This horizontal part closes the rear of a floor scrubber's steel chassis under the rider's platform; 150 a year. Positions are x left, y rearward, from the middle of the rear axle line.

It meets side plates at x ±285.6, which end at y 230, and a cross wall at y -150. Two bars carrying the platform stand on it at x ±228, y 10 to 215; a 100 kg rider may step onto one, 2 kN. Axle supports hang below at x ±228. It holds a 46 mm pivot spigot, 6.35 mm long, at (0, -100), M8 stop screws at (±128, -1), M8 buffers at (±258, 160), an M12 switch at (258, 95) and a 40 mm cable grommet at (-68, -104). Stops with 8 mm shoulders slide through at (±258, 205). Hoses up to 46 mm pass at (-172, -79) and (-172, -125). A driver must reach screws at x -123 and 185, y -88 and -132.

Nearly everything here is a hole in one plane, so a flat laser-cut plate is enough. S235 welds to the chassis around it.

The thickness follows from the rider. A bar stands 57 mm inside the side plate: 2 kN × 57 mm = 115 N·m, spread over the bar's 205 mm. At 6.35 mm that gives 83 MPa, without counting the axle supports. The same thickness matches the pivot's spigot and gives the M8 stop screws their thread.

The hoses share one 60 mm slot, open at the front edge and rounded at its rear corners, which leaves 7 mm each side of the larger hose. The sliding stops get 9.5 mm holes, so that they don't bind as the platform tilts, and their heads catch underneath. Four 14 mm holes let the driver through.

CAD program (CadQuery, mm):

```python
"""Step plate. x and y start at the middle of the rear axle line, z at the floor."""

import cadquery as cq

T6 = 6.35
T2 = 2.28
CLEAR = {3: 3.4, 4: 4.5, 5: 5.5, 6: 6.6, 8: 9, 10: 11}  # ISO 273 clearance holes
SIDES = (1, -1)  # left, right
CHASSIS_HALF = 300
WALL_Y = -150
CHEEK_X = CHASSIS_HALF - 8 - T6
STEP_TOP, STEP_REAR = 241, 230  # the plate under the platform
LOOM_XY = (-68, -104)
SUCTION_XY = (-172, -79)
HOSE_SLOT = 60
SWING_Y = -100
SWING_RANGE = 30
SWING_D = 46
SWING_HALF = 55
STOP_REACH = 150
BUFFERS = [(s * 258, 160) for s in SIDES]
SPRINGS = [(s * 258, 205) for s in SIDES]
PRESENCE_XY = (258, 95)
BOX_X = (-138, 200)
BOX_FOOT = (26, 70)
BOX_FEET = [(x + s * (T2 + BOX_FOOT[0] / 2), -110) for s, x in zip(SIDES, BOX_X)]
BOX_SCREWS = [(x, y + s * 22) for x, y in BOX_FEET for s in SIDES]
PORT_HOLE = 40

STOP_SCREWS = [
    (
        cq.Location((0, SWING_Y, 0))
        * cq.Location((0, 0, 0), (0, 0, 1), -s * SWING_RANGE)
        * cq.Location((s * (SWING_HALF + 6.5), STOP_REACH, 0))
    ).toTuple()[0][:2]
    for s in SIDES
]


def hose_slot(front, rear):
    """The slot in which suction and exhaust hose pass the plate."""
    return (
        cq.Workplane("XY", origin=(0, 0, STEP_TOP))
        .moveTo(SUCTION_XY[0], (front + rear) / 2)
        .rect(HOSE_SLOT, rear - front)
        .extrude(-T6)
        .edges("|Z")
        .fillet(20)
    )


step = (
    cq.Workplane("XY", origin=(0, 0, STEP_TOP))
    .moveTo(0, (WALL_Y + STEP_REAR) / 2)
    .rect(2 * CHEEK_X, STEP_REAR - WALL_Y)
    .extrude(-T6)
    .cut(hose_slot(WALL_Y - 30, -10))
    .pushPoints([(0, SWING_Y)])
    .hole(SWING_D + 0.2)
    .pushPoints([LOOM_XY])
    .hole(PORT_HOLE)
    .pushPoints(STOP_SCREWS)
    .hole(8)
    .pushPoints(BUFFERS)
    .hole(CLEAR[8])
    .pushPoints(SPRINGS)
    .hole(9.5)
    .pushPoints(BOX_SCREWS)
    .hole(14)  # for the driver
    .pushPoints([PRESENCE_XY])
    .hole(12.5)
)

result = step
```
